Design the plug that closes the hand-drive opening in a gate ram's cover. The owner prises it out in a power cut and pushes it back afterwards, without tools beyond a coin or a key.

Datum: the centre of the flat seat in the cover, z up. The recess round the seat is 32.4 x 20.4 mm with 2.2 mm corners, and the cover's surface, domed to a 220 mm radius, lies 1.6 mm above the seat. The hole through it is 24 x 15 mm with 3 mm corners. The wall there is 1.6 mm thick in the middle and 2.0 mm at the hole's corners. The motor leaves 9 mm free below the seat.

It must keep out splashed water, in sun and frost from -15 to +50 °C. Make 20,000 a year.

One soft piece can seal and snap at once, so I mould it in a light-fast TPE. The top plate is 32 x 20 mm, 0.2 mm clear of the recess all round, and follows the dome 0.3 mm proud of it.

A skirt under the plate is 0.2 mm oversize on each side of the hole, so it seals by its own squeeze. Below the wall, from 2.1 mm down, a bead stands 0.6 mm oversize on each side and hooks underneath. It then tapers to 0.4 mm undersize at 4.5 mm depth, which leads the plug in.

The skirt is hollow, with a wall of about 2 mm. It can fold inward as it passes the hole, and the bead can be stripped out of the mould without slides.

The gap round the plate is 0.2 mm and its edge stands only 0.3 mm proud, so on the plate alone a coin or a key would find no hold. One end therefore has a pull tab, 10 mm wide and 2 mm thick, reaching 4 mm past the recess. Its underside is 1.6 mm above the seat, but the domed plate is only 1.3 mm high at that end, so the tab is rooted on the plate's last 6 mm and slopes into its edge. It clears the domed cover by 0.4 mm at the recess and 0.9 mm at the tip, so a fingernail or the tip of a key can lift the soft tab and the fingers can then peel the plug out. The mould's parting line steps up to the tab's underside, so the tab needs no slide either.

CAD program (CadQuery, mm):

```python
"""Hood insert."""

import cadquery as cq

CROWN, CROWN_R = 90, 220
INSERT_L, INSERT_W, INSERT_SEAT = 32, 20, CROWN - 1.6
HATCH_L, HATCH_W, HATCH_R = 24, 15, 3  # under the insert, for a hexagon key in the motor's shaft
TAB_W, TAB_T, TAB_Z, TAB_ROOT, TAB_END = 10, 2, 1.6, 10, 20.2  # pull tab: underside above the seat, and its two ends along x


def oblong(w, h, r):
    return cq.Sketch().rect(w, h).vertices().fillet(r).reset()


def skirt(z, grow):
    outline = oblong(HATCH_L + 2 * grow, HATCH_W + 2 * grow, HATCH_R + grow)
    return outline.moved(cq.Location(cq.Vector(0, 0, z)))


def between(*sections):
    """A loft through sketches."""
    return cq.Workplane("XY").placeSketch(*sections).loft()


crown = cq.Workplane("XZ", origin=(0, 0, CROWN + 0.3 - INSERT_SEAT - CROWN_R)).sphere(CROWN_R)

insert = (
    cq.Workplane("XY")
    .placeSketch(oblong(INSERT_L, INSERT_W, 2))
    .extrude(3, taper=2)
    .intersect(crown)
)

# A pull tab clears the domed hood, and its root slopes into the plate's edge
edge = INSERT_L / 2
tab = (
    cq.Workplane("XZ")
    .polyline([
        (TAB_ROOT, TAB_Z - 0.6), (edge - 0.2, TAB_Z - 0.6), (edge + 0.4, TAB_Z),
        (TAB_END, TAB_Z), (TAB_END, TAB_Z + TAB_T), (TAB_ROOT, TAB_Z + TAB_T),
    ])
    .close()
    .extrude(TAB_W / 2, both=True)
    .edges("|Z and >X")
    .fillet(2)
)
insert = insert.union(tab)

# A soft skirt seals the hatch, and its bead snaps under the hood's wall
insert = (
    insert
    .union(cq.Workplane("XY").placeSketch(skirt(0, 0.2)).extrude(-2.1))
    .union(between(skirt(-2.1, 0.6), skirt(-4.5, -0.4)))
    .cut(between(skirt(0, -1.6), skirt(-4.5, -1.5)))
)

result = insert
```
